This shaft carries a servo motor's rotor and encoder and drives the machine with up to 23.3 N·m at up to 3000 rpm, under 686 N across its tip and 343 N along it. From the mounting face backwards, the tip is at z = -58 mm with a 22 h6 seat 40 long, a 6 mm key 25 long in a P9 keyway and an M5 thread 12 deep; a 30 mm bore bearing sits at 0 to 16, held both ways with a 1.5 mm circlip in front, a 20 mm bore bearing at 92 to 106, and the rotor's sheets at 26 to 76, with a 32 mm bore (-0.05/+0.02), a 5.9 mm wide tab reaching in to 14.3 from the axis, and a 3 mm ring at each end. An encoder hub with a 10 H6 bore seats on a shim at 114.5, clocked by a 2 mm pin 7 mm off the axis and held by an M4 screw; 40,000 a year, by a maker whose mills do not hold P9.

C45 is ample. The worst section is the 22 mm seat's shoulder, with 686 N × 40 mm/1045 mm³ = 26.3 MPa in bending and 23,300 N·mm/2090 mm³ = 11.1 MPa in torsion. Together they make √(26.3² + 3 × 11.1²) = 33 MPa, eased by a 1 mm radius. The shaft is turned, and the seats are ground between centres.

Diameters step up from both ends to a 36 mm collar, so every piece slides on from its own side. The collar's front face stops the front bearing at z = 16, and a groove at z = 0 takes the circlip. Its rear face stops the first ring at z = 23.

The rotor's seat is knurled to 32.08 mm, which grips the sheets. A 6 mm groove, open to the rear, takes their tab. The rear bearing stops against a 26 mm neck.

The keyway is open at the tip. It is milled, then its flanks are ground to 5.97 mm, inside P9. At the rear, a 9.99 mm stub centres the hub, beside a reamed hole for the pin.

CAD program (OpenSCAD, mm):

```openscad
// Shaft. The core's seat is knurled.

$fn = 96;

// thread, pitch, threaded depth, drilled depth
TAP_TIP = [5, 0.8, 12, 15];
TAP_STUB = [4, 0.7, 9, 12];
SHAFT_OUT = 58;
SEAT_D = 22;
SEAT_L = 40;
ROOT_D = 28;
KEY = 6;
KEYWAY_W = 5.97;
KEYWAY_L = 28;
KEYWAY_DEEP = 3.5;
TIP_CENTRE = 6.5;  // mouths of the 60 degree centres
STUB_CENTRE = 5.5;
FRONT_BEARING = [30, 62, 16];  // 6206: bore, outside, width
FRONT_BEARING_AT = 0;
REAR_BEARING = [20, 47, 14];  // 6204
REAR_BEARING_AT = 92;
BEARING_GRIP = 0.01;
COLLAR_D = 36;
CORE_SEAT_D = 32;
KNURL_GRIP = 0.08;
NECK_D = 26;
TAIL_D = 18;
CLIP_GROOVE_D = 28.6;
CLIP_GROOVE_W = 1.6;
CORE_WAY_W = 6;
CORE_WAY_DEEP = 2;
STUB_D = 10;
STUB_AT = 114.5;
STUB_L = 7.5;
STUB_PLAY = 0.01;
PIN_D = 2;
PIN_AT = [0, 7];
PIN_SUNK = 3.5;
PIN_GRIP = 0.01;
SHEET = 0.5;
SHEETS = 100;
STACK_AT = 26;
RING_T = 3;
STACK = SHEET * SHEETS;
STACK_END = STACK_AT + STACK;
CORE_WAY_AT = STACK_AT + 0.2;
RETAINER_AT = FRONT_BEARING_AT + FRONT_BEARING[2];

ARC_STEPS = 16;
eps = 0.01;

function lean(height, angle) = height * tan(angle);

function unit(v) = v / norm(v);

// The points of an arc of the given radius that rounds the corner p between a and b.
function rounded(a, p, b, radius) =
    let (
        u = unit(a - p),
        v = unit(b - p),
        half = acos(u * v) / 2,
        centre = p + unit(u + v) * radius / sin(half),
        from = p + u * radius / tan(half) - centre,
        to = p + v * radius / tan(half) - centre,
        start = atan2(from[1], from[0]),
        turn = atan2(to[1], to[0]) - start,
        sweep = turn > 180 ? turn - 360 : turn < -180 ? turn + 360 : turn
    )
    [for (i = [0 : ARC_STEPS])
        let (angle = start + sweep * i / ARC_STEPS)
        centre + radius * [cos(angle), sin(angle)]];

function flat(corner) = [corner[0], corner[1]];

// A face from corners [x, y], or [x, y, radius] where they are rounded.
module outline(corners) {
    n = len(corners);
    polygon([
        for (i = [0 : n - 1])
            let (corner = corners[i])
            each len(corner) == 3
                ? rounded(flat(corners[(i + n - 1) % n]), flat(corner), flat(corners[(i + 1) % n]), corner[2])
                : [corner]
    ]);
}

// A slot along z, its floor at y = 0, cut toward +y.
module slot(between, width, height) {
    rotate([-90, 0, 0])
        linear_extrude(height)
            hull()
                for (side = [-1, 1])
                    translate([0, side * between / 2])
                        circle(d = width);
}

// The room of a blind tapped hole under z = 0, with the point of its drill.
module tapped_hole(tap) {
    diameter = tap[0];
    thread = tap[2];
    drilled = tap[3];
    core = (diameter - tap[1]) / 2;
    rotate_extrude()
        polygon([[0, eps], [diameter / 2, eps], [diameter / 2, -thread], [core, -thread],
                 [core, -drilled], [0, -drilled - lean(core, 20)]]);
}

// A 60 degree centre under z = 0.
module centre(mouth) {
    depth = lean(1.25, 60);
    rotate_extrude()
        polygon([[0, -depth], [mouth / 2 - 1.25, -depth], [mouth / 2, 0], [mouth / 2, eps], [0, eps]]);
}

// The shaft's outline from its tip to the collar.
function shaft_front() =
    let (
        seat = SEAT_D / 2,
        root = ROOT_D / 2,
        journal = (FRONT_BEARING[0] + BEARING_GRIP) / 2,
        shoulder = SEAT_L - SHAFT_OUT,
        start = FRONT_BEARING_AT - 4.5
    )
    [[seat - 0.8, -SHAFT_OUT], [seat, -SHAFT_OUT + 0.8], [seat, shoulder, 1],
     [root - 0.5, shoulder], [root, shoulder + 0.5], [root, start - 1, 1],
     [journal, start + 0.7], [journal, RETAINER_AT, 0.5],
     [COLLAR_D / 2 - 0.3, RETAINER_AT], [COLLAR_D / 2, RETAINER_AT + 0.3],
     [COLLAR_D / 2, STACK_AT - RING_T]];

// The shaft's outline from the collar to its rear end.
function shaft_rear() =
    let (
        stub = (STUB_D - STUB_PLAY) / 2,
        tail = TAIL_D / 2,
        journal = (REAR_BEARING[0] + BEARING_GRIP) / 2,
        neck = NECK_D / 2,
        core = (CORE_SEAT_D + KNURL_GRIP) / 2,
        end = STUB_AT + STUB_L,
        start = REAR_BEARING_AT + REAR_BEARING[2] + 0.5,
        pack = STACK_END + RING_T + 0.5
    )
    [[core, STACK_AT - RING_T], [core, pack], [core - 1, pack + 2],
     [neck, pack + 2, 1], [neck, REAR_BEARING_AT - 0.3], [neck - 0.3, REAR_BEARING_AT],
     [journal, REAR_BEARING_AT, 0.5], [journal, start],
     [tail, start + 1.7, 1], [tail, STUB_AT - 0.3], [tail - 0.3, STUB_AT],
     [stub, STUB_AT, 0.4], [stub, end - 0.5], [stub - 0.5, end]];

module shaft() {
    difference() {
        rotate_extrude()
            outline(concat([[0, -SHAFT_OUT]], shaft_front(), shaft_rear(), [[0, STUB_AT + STUB_L]]));

        // groove for the clip
        rotate_extrude()
            translate([CLIP_GROOVE_D / 2, FRONT_BEARING_AT - CLIP_GROOVE_W])
                square([20 - CLIP_GROOVE_D / 2, CLIP_GROOVE_W]);

        // DIN 6885 keyway, open at the tip
        translate([0, SEAT_D / 2 - KEYWAY_DEEP, -SHAFT_OUT])
            slot(2 * KEYWAY_L - KEYWAY_W, KEYWAY_W, KEY);

        // groove for the packs' tabs, open at the rear
        translate([0, CORE_SEAT_D / 2 - CORE_WAY_DEEP, REAR_BEARING_AT])
            slot(2 * (REAR_BEARING_AT - CORE_WAY_AT), CORE_WAY_W, 2 * CORE_WAY_DEEP);

        translate([0, 0, -SHAFT_OUT])
            rotate([180, 0, 0]) {
                tapped_hole(TAP_TIP);
                centre(TIP_CENTRE);
            }

        translate([0, 0, STUB_AT + STUB_L]) {
            tapped_hole(TAP_STUB);
            centre(STUB_CENTRE);
        }

        // hole for the pin
        translate([PIN_AT[0], PIN_AT[1], STUB_AT - PIN_SUNK - 0.5])
            cylinder(d = PIN_D - PIN_GRIP, h = PIN_SUNK + 0.5 + eps);
    }
}

shaft();
```
